When the robot brakes with its plate raised, the lifting screws must not be bent sideways. Four upright rods on the plate take that load, and each needs a fixed guide on the steel shelf below.

Zero is the shelf's top, on the rod's axis. The rod is 30 mm in diameter and runs in two bought bushes, 30 x 34 x 30. With the plate up, the rod's end is 24 mm below zero and the side load of 1.75 kN acts at +234. The shelf is 15 mm thick and has a 40 H7 bore and four M6 threads on a 60 mm circle.

A coupling of 32 mm diameter turns close by, its axis 40 mm to the side and at +41. The jack's foot begins 42 mm away. The lifted parts come down to +171. 600 a year.

The coupling decides the diameter. Its surface is 24 mm from the rod's axis, so I make the sleeve 44 mm across, which leaves 2 mm. With a 34 mm bore for the bushes, the wall is 5 mm.

The sleeve stands 100 mm high. The bushes sit at its two ends, with their middles 74 mm apart. The side load then presses on the upper one with 1.75 x 224 / 74 = 5.3 kN. That bends the tube just above its flange by 5.3 kN x 72 mm, or 71 MPa. S355 carries it, turned in one piece.

A 5 mm spigot centres the sleeve in the shelf's bore, so the screws only hold it down. It also lets the lower bush start below the shelf's surface. The flange is 76 mm across and 12 thick: 4 mm short of the jack, and low enough for the screw heads to pass under the coupling.

The model, in CadQuery:

```python
"""Guide sleeve."""

import cadquery as cq

LEAD_IN = 0.4  # chamfer of a bore's mouth
FIT = 0.04
SLEEVE_D, SLEEVE_H, SLEEVE_BORE, SLEEVE_FLANGE, SLEEVE_SPIGOT, SLEEVE_PCD = 44, 100, 34, (76, 12), (40, 5), 60
CLEAR = {3: 3.4, 4: 4.5, 5: 5.5, 6: 6.6, 8: 9, 10: 11, 12: 13.5}

(flange, t), deep, r, bore = SLEEVE_FLANGE, SLEEVE_SPIGOT[1], SLEEVE_D / 2, SLEEVE_BORE / 2
spigot = SLEEVE_SPIGOT[0] - FIT

# Half a section through the z axis, as (radius, z).
section = [
    (bore, LEAD_IN - deep),
    (bore + LEAD_IN, -deep),
    (spigot / 2 - 0.5, -deep),
    (spigot / 2, 0.5 - deep),
    (spigot / 2, 0),
    (flange / 2, 0),
    (flange / 2, t),
    (r, t),
    (r, SLEEVE_H - 1),
    (r - 1, SLEEVE_H),
    (bore + LEAD_IN, SLEEVE_H),
    (bore, SLEEVE_H - LEAD_IN),
]

sleeve = cq.Workplane("XZ").polyline(section).close().revolve(360, (0, 0), (0, 1))

flange_holes = (
    cq.Workplane("XY")
    .polarArray(SLEEVE_PCD / 2, 45, 360, 4)
    .circle(CLEAR[6] / 2)
    .extrude(t)
)

result = sleeve.cut(flange_holes)
```
